We need the fixed column that guides the lift of a desktop laser marker. Measure x right from its middle, y forward from the base's rear edge, z up from the base.

- Ball rail, 9 wide, 290 long: seats at x -31.5, y 15.5. A 50 N hand on the head puts 105 N on each of two runners.
- Guide strip, 13.6 wide, 175 long, up to the rim: seats at x 33.5, y 18.
- Lead screw's bracket: seats at x 31.5, y 3.5 to 27.5, z 55 to 115; 170 N at most.
- Probe arm, 4 thick: passes through the front at x -16.5. The middle of its neck, 8 high, travels from z 25 to 131, where the column stops it.
- Magnet, 6 across: x 13, y 31.5, z 266.
- A 2 mm plate closes the rear.

The folded arm stands up from its neck, with its rear face at y 36.5, and the head's saddle comes down to z 293, near fingers. Yearly need: 2,000.

All the guides seat inside one long constant section, so the column is a 6063-T6 extrusion, sawn and milled. It is a channel open behind, which lets one set-up cut the seats of rail, strip and bracket true to each other.

It is 74 wide and 291 high, which leaves 2 under the lowered saddle. The side walls are 6 thick: M3 base screws enter their ends with at least 1 mm beside the thread, and 5.5 remain behind the rail for its 14 M3 threads. The rail's seat is 9.1 wide and 0.5 deep, so the rail can be pushed against one flank.

The front is 3 thick. Its slot is 5 wide, 0.5 clear on each side of the arm, and runs from 18 to 136 above the base. There its rounded upper end catches the neck. A shallow round recess places the magnet. The rim's outer edges have a 1 mm radius, because the saddle closes on them.

The model, in CadQuery:

```python
"""Outer column, standing on z = 0; y runs to the rear here, so the front lies at -y.

ANCHOR_Z, ANCHOR_SCREW_Z, MAGNET_Z and the heights in STRIP_SCREWS_AT count from the table, BASE_TOP lower.
"""

import cadquery as cq

FOOT_H = 3
BASE_T = 6
BASE_TOP = FOOT_H + BASE_T
COLUMN_W, COLUMN_D, COLUMN_H, COLUMN_R = 74, 34, 291, 4
COLUMN_SIDE, COLUMN_FRONT, BACK_T, COLUMN_EDGE_R = 6, 3, 2, 1
COLUMN_IN = COLUMN_W / 2 - COLUMN_SIDE
COLUMN_WALL_X = COLUMN_IN + COLUMN_SIDE / 2
BACK_SCREW_Z, BACK_SCREW_PITCH, BACK_SCREW_ROWS = 5.5, 138, 3
BASE_SCREW_Y = (-12, -28)
PROBE_X = -16.5
SLOT_W, SLOT_LOW, SLOT_HIGH = 5, 18, 136
GUIDE_Y = -15
STRIP_L = 175
STRIP_Y = (-10, 4)
STRIP_SEAT = 2.5
STRIP_SCREWS_AT = [(-21.5, 133.5), (GUIDE_Y, 150), (-21.5, 278), (GUIDE_Y, 293)]
SEAT_CUTTER, SEAT_PLAY = 25, 0.1  # the seats in the walls are cut with this disc cutter
RAIL_Y = -15.5
RAIL_W = 9
RAIL_SEAT = 0.5
RAIL_HOLES = 14
RAIL_PITCH = 20
RAIL_X = -COLUMN_IN - RAIL_SEAT
ANCHOR_Z = 72
ANCHOR_H = 60
ANCHOR_T = 8
ANCHOR_SCREW_Y, ANCHOR_SCREW_Z = (-23.5, -7.5), 115.5
ANCHOR_SEAT, ANCHOR_SEAT_Y = 0.5, (-28, -BACK_T)  # milled into the right wall in the same set-up as the rail's seat
MAGNET_Z = 275
MAGNET_SEAT = 6.1
MAGNET_SUNK = 0.5
LIMIT_X = 13
PITCH = {2.5: 0.45, 3: 0.5}
CLEARANCE = {2: 2.2, 3: 3.4}
SUNK_HEAD = 2.24  # x d
SIDES = (-1, 1)

BASE_SCREW_D, BASE_SCREW_L = 3, 16
BACK_SCREW_D, BACK_SCREW_L = 2.5, 6
STRIP_SCREW_D = 2
RAIL_SCREW_D = 3
ANCHOR_SCREW_D = 3
SPARE = 2  # in a blind hole, the pitches that the tap runs past the tip, and the drill past the tap


def tapped_holes(seats, d, length):
    """Blind threads for screws at the seats, with the tap drill's extra depth."""
    pitch = PITCH[d]
    thread_depth = length + SPARE * pitch
    thread = seats.circle(d / 2).extrude(thread_depth)
    drill = seats.circle((d - pitch) / 2).extrude(thread_depth + SPARE * pitch)
    return thread.union(drill)


column = (
    cq.Workplane("XY")
    .moveTo(0, -(COLUMN_D + BACK_T) / 2)
    .rect(COLUMN_W, COLUMN_D - BACK_T)
    .extrude(COLUMN_H)
    .edges("|Z and <Y")
    .fillet(COLUMN_R)
    .faces(">Z")
    .edges("not >Y")
    .fillet(COLUMN_EDGE_R)
)
inside = (
    cq.Workplane("XY")
    .rect(2 * COLUMN_IN, 2 * (COLUMN_D - COLUMN_FRONT))
    .extrude(COLUMN_H)
    .edges("|Z")
    .fillet(0.5)
)
column = column.cut(inside)

# the probe's slot
probe_slot = (
    cq.Workplane("XZ")
    .workplane(offset=COLUMN_D)
    .center(PROBE_X, (SLOT_LOW + SLOT_HIGH) / 2)
    .slot2D(SLOT_HIGH - SLOT_LOW, SLOT_W, 90)
    .extrude(-COLUMN_FRONT)
)

# seat of the guide strip
strip_seat = (
    cq.Workplane("XZ")
    .workplane(offset=-GUIDE_Y - STRIP_Y[1])
    .center(COLUMN_IN + STRIP_SEAT - SEAT_CUTTER / 2, COLUMN_H)
    .slot2D(2 * STRIP_L + SEAT_CUTTER, SEAT_CUTTER, 90)
    .extrude(STRIP_Y[1] - STRIP_Y[0])
)

# seat of the screw's bracket
anchor_seat = (
    cq.Workplane("XZ")
    .workplane(offset=-ANCHOR_SEAT_Y[1])
    .center(COLUMN_IN + ANCHOR_SEAT - SEAT_CUTTER / 2, ANCHOR_Z - BASE_TOP - ANCHOR_T + ANCHOR_H / 2)
    .slot2D(ANCHOR_H + SEAT_CUTTER, SEAT_CUTTER, 90)
    .extrude(ANCHOR_SEAT_Y[1] - ANCHOR_SEAT_Y[0])
)

# seat of the rail
rail_seat = cq.Workplane("XY", origin=(RAIL_X, RAIL_Y, 0)).box(
    -RAIL_X, RAIL_W + SEAT_PLAY, COLUMN_H, centered=(False, True, False)
)

magnet_seat = (
    cq.Workplane("XZ")
    .workplane(offset=COLUMN_D - COLUMN_FRONT)
    .center(LIMIT_X, MAGNET_Z - BASE_TOP)
    .circle(MAGNET_SEAT / 2)
    .extrude(MAGNET_SUNK)
)
column = column.cut(probe_slot).cut(strip_seat).cut(anchor_seat).cut(rail_seat).cut(magnet_seat)

# countersunk holes in the right wall
column = (
    column.copyWorkplane(cq.Workplane("YZ", origin=(COLUMN_W / 2, 0, 0)))
    .pushPoints([(y, z - BASE_TOP) for y, z in STRIP_SCREWS_AT])
    .cskHole(CLEARANCE[STRIP_SCREW_D], SUNK_HEAD * STRIP_SCREW_D, 90, depth=COLUMN_SIDE)
)
column = (
    column.copyWorkplane(cq.Workplane("YZ", origin=(COLUMN_W / 2, 0, 0)))
    .pushPoints([(y, ANCHOR_SCREW_Z - BASE_TOP) for y in ANCHOR_SCREW_Y])
    .cskHole(CLEARANCE[ANCHOR_SCREW_D], SUNK_HEAD * ANCHOR_SCREW_D, 90, depth=COLUMN_SIDE)
)

# threads
base_seats = cq.Workplane("XY", origin=(0, 0, -BASE_T)).pushPoints(
    [(side * COLUMN_WALL_X, y) for side in SIDES for y in BASE_SCREW_Y]
)
back_seats = cq.Workplane("XZ").pushPoints(
    [(side * COLUMN_WALL_X, BACK_SCREW_Z + row * BACK_SCREW_PITCH) for side in SIDES for row in range(BACK_SCREW_ROWS)]
)
rail_threads = (
    cq.Workplane("YZ", origin=(-COLUMN_W / 2, 0, 0))
    .center(RAIL_Y, COLUMN_H / 2)
    .rarray(1, RAIL_PITCH, 1, RAIL_HOLES)
    .circle(RAIL_SCREW_D / 2)
    .extrude(COLUMN_SIDE)
)
column = (
    column.cut(tapped_holes(base_seats, BASE_SCREW_D, BASE_SCREW_L))
    .cut(tapped_holes(back_seats, BACK_SCREW_D, BACK_SCREW_L))
    .cut(rail_threads)
)

result = column
```
